A small linear actuator hangs by its rear eye on the wrist lever of a hand splint, and this post carries it. Datum: the lever's outer face. The lever is 2 mm hard steel, and its back must stay flat.

- Eye: 4.25 mm bore, 8 mm thick. It needs 0.2 mm of play on each side and must be free to turn.
- Actuator body: 14.8 mm thick, centred on the eye. It must clear a pin that stands 0.8 mm off the lever. The body starts 4.5 mm ahead of the eye's axis. At its lowest swing its lower edge, rounded to 2.4 mm, stops 0.1 mm short of the pin's side, 12 mm ahead of the eye.
- Outer end: a 0.5 mm shim and two M4 nuts, 3.2 mm each, locked on each other. The actuator must come off for service.

The force is up to 80 N, across the post. The frame flexes under it, so the eye tilts by up to 1.9° and must not bind. The whole post may stand 24 mm off the lever. Rain and sweat; 150 a year.

A 7 mm collar stands the eye off by 4.5 mm, with 1 mm between it and the body's back end. The body's near face is then 4.5 + 0.2 + 4 − 7.4 = 1.3 mm from the lever, 0.5 mm over the pin. The eye's play can take 0.2 mm of that, and a tilt of 1.9° another 0.4 mm at the pin. Under the body's flat face the pin would then touch, but it stays outside the rounded lower edge, and 1.0 mm is left between them.

A straight journal would bind when the eye tilts. This one is crowned: 4.2 mm over the middle millimetre, falling to 3.8 mm at both ends. It allows about 3° and still bears in the eye's middle.

The 4.5 mm stem goes through the lever and is peened into a 6 mm countersink, flush with the back. The program draws it as peened. It is turned straight and 2.3 mm long: the 0.3 mm that stands past the back fills the countersink. That needs no heat, which would soften the hard lever. It also calls for a ductile steel, so the post is 304, turned from bar. With 80 N at 8.7 mm the stem alone would see 78 MPa.

The M4 thread is 8 mm long. Shim and nuts take 6.9 mm of it, and the post ends 20.9 mm off the lever.

CAD program (build123d, mm):

```python
"""Rear eye post, drawn as peened into the lever; its stem is turned straight."""

from build123d import *

LEVER_T = 2
THREAD_D = 4
THREAD_PITCH = 0.7
LEAD_IN = 0.3
EYE_PLAY = 0.2
EYE_POST_D, STAND_OFF = 7, 4.5  # no further than the motor needs to pass the stop pin
EYE_JOURNAL_D, EYE_NECK_D, EYE_LAND = 4.2, 3.8, 1  # crowned: the eye may tilt 3 degrees and still bears in its middle; at full force the frame's flexing tilts it 1.9
STEM_D = 4.5
PEEN_D = 6
M3_D, M3_PITCH = 3, 0.5
EYE_THREADS = {"Rear eye post": (THREAD_D, THREAD_PITCH, 0, 8), "Front eye post": (M3_D, M3_PITCH, 1.1, 5.5)}  # diameter, pitch, relief, length
EYE_T = 8
EYE_NUT_SEAT = STAND_OFF + EYE_T + 2 * EYE_PLAY
EYE_MID = STAND_OFF + EYE_PLAY + EYE_T / 2
EYE_CROWN = [(EYE_NECK_D / 2, STAND_OFF), (EYE_JOURNAL_D / 2, EYE_MID - EYE_LAND / 2), (EYE_JOURNAL_D / 2, EYE_MID + EYE_LAND / 2), (EYE_NECK_D / 2, EYE_NUT_SEAT)]


def eye_post(foot, thread, pitch, relief, length):
    """It stands on the lever's face, z = 0; `foot` is the end of its stem."""
    seat, core, tip = EYE_NUT_SEAT, thread / 2 - 0.75 * pitch, 0.7 * pitch
    neck = [(core, seat), (core, seat + relief), (thread / 2, seat + relief)] if relief else [(thread / 2, seat + (thread - EYE_NECK_D) / 2)]
    with BuildPart() as post:
        with BuildSketch(Plane.XZ):
            Polygon(*foot, (STEM_D / 2, 0), (EYE_POST_D / 2, 0), (EYE_POST_D / 2, STAND_OFF - LEAD_IN), (EYE_POST_D / 2 - LEAD_IN, STAND_OFF), *EYE_CROWN, *neck,
                    (thread / 2, seat + length - tip), (thread / 2 - tip, seat + length), (0, seat + length), align=None)
        revolve(axis=Axis.Z)
    return post.part


result = eye_post([(0, -LEVER_T), (PEEN_D / 2, -LEVER_T), (STEM_D / 2, (PEEN_D - STEM_D) / 2 - LEVER_T)], *EYE_THREADS['Rear eye post'])
```
